The rim of an oven door holds a steel channel that traps microwaves. Left open, it would collect crumbs and fat. Design its cover. Datum: the channel frame's centre and the plane of its outer rim, rearward positive.

- The frame measures 400 x 266 mm outside, corners 28. Its outer wall is 0.8 mm steel, 16 deep, and may be pierced.
- Inside the channel, a sealing face of 370.4 x 236.4 (corners 13) stands at +3.4 and must stay bare.
- The oven's front plate is at +4 when the door is shut.
- The door's plastic walls enclose 424 x 272, centred 8.5 toward the latch.
- Two latch hooks, 4 mm thick, pass at x +209. Their shanks stand 10 high on z −74 and z +66, and lift by 11; their ends, which must pass too, reach from 6.5 below to 15 above.
- The cover must let microwaves through to the channel, and come off for cleaning or repair.
- Up to about 100 °C; 100,000 a year.

Microwaves have to pass, so it must be a plastic with low losses. Polypropylene is cheap, tough and good for snap arms. Its limit is near the 100 °C expected in long grilling, which I accept and will measure.

The cover is a flat ring, 2.5 mm thick, lying on the rim. That keeps it 1.5 mm off the front plate and 0.9 below the sealing face. The outside is 423.4 x 271.4 and the opening 371 x 237, each with 0.3 mm of play. Two slots, 4.6 x 29.5 mm, give the hooks their lift.

Eight snap arms reach down outside the frame's wall and catch in windows there. Each barb bites 0.7 mm. With a root of 1.4 and a length of 8, the strain is 1.5 x 1.4 x 0.7 / 8² = 2.3%, which polypropylene bears repeatedly.

Beside each arm is a small window, through which the mould forms the barb, so the tool needs no slides.

With stiff sides, the ring would have no room to grow. Polypropylene gains about 0.12 mm per metre and degree, so from 20 to 100 °C the ring grows by 4.1 mm in length and 2.6 in height, where the door's walls leave 0.6: it would bulge toward the front plate, or its arms would move over 1 mm off the steel, out of their 0.7 mm bite. So a zigzag spring in the middle of each side joins four stiff corners, with two of the arms each. Nine slits of 1.4 mm, cut from alternate edges, leave eight leaves 1.2 mm thick.

The growth of 4.1 and the play of 0.6 press a spring together by up to 4.7 mm. A slit then closes by at most 2 x 4.7 / 8 = 1.2 mm, so the leaves never touch. Each leaf bends by 0.6 mm over a length of 14.2 or more. The strain is 3 x 1.2 x 0.6 / 14.2² = 1.1%, and the spring pushes back with only about 1 N.

The ring remains one moulding, and the slits run straight through it, so they need no slides either. A gate at each corner fills the springs from both ends. The slits do let in fine crumbs and some fat, for which the cover comes off.

The growth also slides the barbs by up to 1 mm along the steel. Its windows are 10 mm wide for barbs of 8, which allows that.

Only the door's walls, 0.3 mm away, stop a corner from drifting outward, where the springs push it when hot. Cold, that leaves at least 0.4 mm of the bite. The walls are screwed to the frame but spread a little when hot, so I will measure the bite in long grilling too.

The model, in FreeCAD:

```python
"""Choke cover, with a spring in each side.

The origin is the middle of the oven front's lower edge, with y rearward and z up; the brief's datum lies at (-43, 30, 234).
"""

import math

import FreeCAD as App
import Part
from FreeCAD import Vector

DOOR_LEFT = -249
DOOR_RIGHT = 180
DOOR_H = 277
DOOR_Z = 234
WINDOW_X = -43
SHEET = 0.8
WALL = 2.5
PLAY = 0.3
FRAME_W = 400
FRAME_H = 266
FRAME_R = 28
CHOKE_W = 14
COVER_Y = 30
CLIP_REACH = 8
CLIP_W = 8
HOOK_X = 166
HOOK_Z = (160, 300)
HOOK_T = 4
NOSE = 6.5
LIFT = 11
SHANK_H = 10
LEAVES = 8  # of each spring, which gives way as the ring grows by 4.1 when hot; an even number
LEAF = 1.2
SLIT = 1.4
BRIDGE = 1.5  # joins two leaves at a slit's closed end


def turned(axis, angle):
    """A turn about an axis through the origin."""
    return App.Placement(Vector(0, 0, 0), App.Rotation(axis, angle))


def shifted(x, y, z):
    """A move without a turn."""
    return App.Placement(Vector(x, y, z), App.Rotation())


def placed(shape, place):
    """A copy of a shape, moved by a placement."""
    copy = shape.copy()
    copy.Placement = place.multiply(shape.Placement)
    return copy


def prism(points, direction):
    """A closed outline, extruded."""
    return Part.Face(Part.makePolygon(points + points[:1])).extrude(direction)


def plate(x, z, width, height):
    """A plate as thick as the wall, centred on (x, z)."""
    return Part.makeBox(width, WALL, height, Vector(x - width / 2, COVER_Y, z - height / 2))


def round_corners(body, radius):
    """A plate with its four edges along y rounded."""
    return body.makeFillet(radius, [e for e in body.Edges if e.BoundBox.YLength > WALL / 2])


DOOR_CENTRE = App.Placement(Vector(WINDOW_X, COVER_Y, DOOR_Z), App.Rotation(Vector(1, 0, 0), -90))
CLIPS = [DOOR_CENTRE * turned(Vector(0, 0, 1), turn) * shifted(along, reach / 2 + PLAY, 0) * turned(Vector(1, 0, 0), 180)
         for turn, reach, places in ((0, FRAME_H, (-90, 90)), (180, FRAME_H, (-90, 90)), (90, FRAME_W, (-65, 65)), (270, FRAME_W, (-65, 65)))
         for along in places]


def clip(reach):
    """A snap arm that rises along z, with its barb toward +y."""
    arm = prism(
        [Vector(-CLIP_W, y, z) for y, z in ((-1.4, 0), (0, 0), (0.15, reach), (0.15, reach + 3), (-1, reach + 3))],
        Vector(2 * CLIP_W, 0, 0),
    )
    foot = (CLIP_W + 2) / 2
    tip = foot - (reach + 3) * math.tan(math.radians(1))
    sides = prism(
        [Vector(x, -3, z) for x, z in ((-foot, 0), (foot, 0), (tip, reach + 3), (-tip, reach + 3))],
        Vector(0, 6, 0),
    )
    barb = prism(
        [Vector(-CLIP_W / 2, y, z) for y, z in ((0, reach), (1, reach), (1, reach + 0.5), (0.15, reach + 3), (0, reach + 3))],
        Vector(CLIP_W, 0, 0),
    )
    return arm.common(sides).fuse(barb).removeSplitter()


def add_clips(body, places, reach):
    """Snap arms on a wall, each over the window that moulds its barb."""
    arm = clip(reach)
    window = Part.makeBox(CLIP_W, 1.6, WALL, Vector(-CLIP_W / 2, 0, -WALL))
    for place in places:
        body = body.fuse(placed(arm, place))
    for place in places:
        body = body.cut(placed(window, place))
    return body


def hook_slots():
    return [
        round_corners(
            plate(HOOK_X, z + (SHANK_H + LIFT - NOSE) / 2, HOOK_T + 2 * PLAY, NOSE + SHANK_H + LIFT + 2),
            0.8,
        )
        for z in HOOK_Z
    ]


def spring_slits(inner, outer):
    """Slits from alternate edges of a side, which leave a zigzag spring; the edges' distances are from the frame's centre."""
    slits = []
    for k in range(LEAVES + 1):
        low, high = (inner + BRIDGE, outer + 1) if k % 2 else (inner - 1, outer - BRIDGE)
        corner = Vector((k - LEAVES / 2) * (LEAF + SLIT) - SLIT / 2, low, -WALL / 2)
        slits.append(Part.makeBox(SLIT, high - low, 2 * WALL, corner))
    return slits


inset = CHOKE_W + SHEET - PLAY
opening = round_corners(
    plate(WINDOW_X, DOOR_Z, FRAME_W - 2 * inset, FRAME_H - 2 * inset),
    FRAME_R - inset,
)
cover = plate(
    (DOOR_LEFT + DOOR_RIGHT) / 2,
    DOOR_Z,
    DOOR_RIGHT - DOOR_LEFT - 2 * (WALL + PLAY),
    DOOR_H - 2 * (WALL + PLAY),
).cut(opening)
for slot in hook_slots():
    cover = cover.cut(slot)

cover = add_clips(cover, CLIPS, CLIP_REACH)
edge = WALL + PLAY
for turn, inner, outer in ((0, FRAME_H / 2 - inset, DOOR_H / 2 - edge), (180, FRAME_H / 2 - inset, DOOR_H / 2 - edge),
                           (90, FRAME_W / 2 - inset, WINDOW_X - DOOR_LEFT - edge), (270, FRAME_W / 2 - inset, DOOR_RIGHT - WINDOW_X - edge)):
    for slit in spring_slits(inner, outer):
        cover = cover.cut(placed(slit, DOOR_CENTRE * turned(Vector(0, 0, 1), turn)))

result = cover.removeSplitter()
Part.show(result)
```
